- End stop on a robot's vertical tool shaft, one near each end; limits the stroke when control fails.
- Shaft: 20 mm, hardened. Behind the collar it has a groove with a snap ring, 1.2 mm thick and 23.2 mm across.
- In front: a urethane buffer ring, 21 mm inside and 31 outside, on a nut. It gives 6 mm.
- At full compression one collar dips 3 mm into a hole of 32.5 mm in a plastic cover; nothing may stick out.
- Worst blow: a dropped load of 20 J, so about 6.7 kN at the end of the buffer's travel.
- It must come off for service with hand tools.
- 1,600 a year.

The collar should press on nearly the whole buffer and still enter the 32.5 mm hole, so it is 31 mm across, with 0.75 mm of air all round. It is 10 mm high, turned from C45 and nickel plated.

A 1.5 mm slit and an M2.5 screw clamp it. The screw's head lies in a notch within the 31 mm, which limits its size. Such a screw pulls roughly 3 kN, so friction holds less than 3 kN along the shaft, not 6.7. The snap ring therefore takes the blow: over the ring's face it is about 65 MPa in the collar.

The ring must not spring open under that load. A recess of 23.6 mm, 2.5 mm deep, surrounds it with 0.2 mm of play and keeps it in its groove. The clamp then only has to stop the collar from rattling and sliding away from the ring.

The model, in OpenSCAD:

```openscad
// Stop collar. It meets its buffer with the face on z = 0.

$fn = 96;

CLEAR = 2.9;
COUNTERBORE_D = 5;
LEAD_IN = 0.5;  // chamfer at the mouth of each seat
SHAFT_D = 20;

bore = SHAFT_D;
d = 31;
h = 10;
m = 2.5;
screw_r = 12.4;  // the screw's head lies within the collar's diameter
screw_z = 3.9;
screw_seat = 2.7;

COLLAR_SLIT = 1.5;
RING_RECESS = [23.6, 2.5];  // diameter, depth

eps = 0.01;

// A solid of revolution about z from [diameter, z] points.
module turned(outline) {
    rotate_extrude()
        polygon([for (p = outline) [p[0] / 2, p[1]]]);
}

// A bore with a lead-in.
module seat(d, depth) {
    turned([
        [0, eps], [d + 2 * LEAD_IN, eps], [d + 2 * LEAD_IN, 0],
        [d, -LEAD_IN], [d, -depth], [0, -depth]
    ]);
}

// The seat of the collar's clamp screw, whose head lies toward -y.
module clamp_screw() {
    translate([screw_r, -screw_seat, screw_z])
        rotate([90, 0, 0]) {
            // the head's notch is open to the outside
            linear_extrude(d / 2)
                hull() {
                    circle(d = COUNTERBORE_D);
                    translate([d / 2, 0])
                        circle(d = COUNTERBORE_D);
                }
            translate([0, 0, -screw_seat])
                cylinder(d = CLEAR, h = screw_seat + eps);
            // tapped through
            translate([0, 0, -screw_seat - d / 2])
                cylinder(d = m, h = d / 2 + eps);
        }
}

// Slit along +x.
module clamp_collar() {
    c = LEAD_IN;
    difference() {
        turned([
            [bore + 2 * c, 0], [d - 2 * c, 0], [d, c], [d, h - c],
            [d - 2 * c, h], [bore + 2 * c, h], [bore, h - c], [bore, c]
        ]);
        translate([0, -COLLAR_SLIT / 2, -h])
            cube([d, COLLAR_SLIT, 3 * h]);
        clamp_screw();
    }
}

difference() {
    clamp_collar();
    translate([0, 0, h])
        seat(RING_RECESS[0], RING_RECESS[1]);
}
```
